Two sockets for the gripper's cables hang under the nose of a robot's upper arm, and your part holds them.

The nose has a milled boss with two M6 threads, 24 mm apart on a level line. Take the point midway between them as zero. The boss is 42 mm wide and flat from 9 mm above zero to 10 mm below; above that the casting steps forward. The sockets sit 30 mm to one side, at 32 and 64 mm below zero. They have M16 threads 13 mm long, a 21 mm collar and a nut 20 mm across flats, and both face along the arm, square to the boss.

Reckon with 100 N on a plug, along its axis, when a cable is pulled. The part is in plain view, gets splashed with coolant, and people brush past it. 1,500 a year.

Boss and sockets face the same way, so a flat plate does the job without a bend.

It is laser-cut from 4 mm DC01, tumbled to take the edges off, and painted. The M16 threads are long enough for 4 mm of plate and a 4 mm nut. Two 6.6 mm holes take the M6 screws and two 16.2 mm holes the sockets.

The top edge lies 7 mm above the screws, 2 mm short of the casting's step. Round the sockets the plate is 44 mm wide, 22 mm to either side of their centres, which covers collars and nuts. From there it widens by a slope to the far screw. All corners are rounded.

The weakest section runs through the upper socket's hole, where 27.8 mm of width remains. A pull of 100 N on the lower socket, 32 mm away, gives 3,200/(27.8 × 4²/6) = 43 MPa.

The model, in CadQuery:

```python
"""Socket bracket. x runs level, y up, and the plate lies on the boss at z = 0. The origin is 88 mm above the point midway between the M6 screws."""

import cadquery as cq

CLEAR = {3: 3.4, 4: 4.5, 5: 5.5, 6: 6.6, 8: 9, 10: 11, 12: 13.5}
STOUT = 4
CHIN_SCREWS = [(-12, -88), (12, -88)]
USER_PORTS, USER_HOLE = [(-30, -120), (-30, -152)], 16.2


def plate(corners, thick):
    """A flat plate; a corner (x, y, radius) is rounded."""
    piece = cq.Workplane("XY").polyline([c[:2] for c in corners]).close().extrude(thick)
    for x, y, radius in corners:
        corner = cq.selectors.NearestToPointSelector((x, y, thick / 2))
        piece = piece.edges("|Z").edges(corner).fillet(radius)
    return piece


(y, z), (_, low) = USER_PORTS
top = CHIN_SCREWS[0][1] + 7
outline = [(y - 22, low - 16, 8), (y + 22, low - 16, 8), (y + 22, z, 10), (22, top - 16, 5), (22, top, 5), (y - 22, top, 8)]

result = (
    plate(outline, STOUT)
    .faces(">Z")
    .workplane(origin=(0, 0, 0))
    .pushPoints(CHIN_SCREWS)
    .hole(CLEAR[6])
    .pushPoints(USER_PORTS)
    .hole(USER_HOLE)
)
```
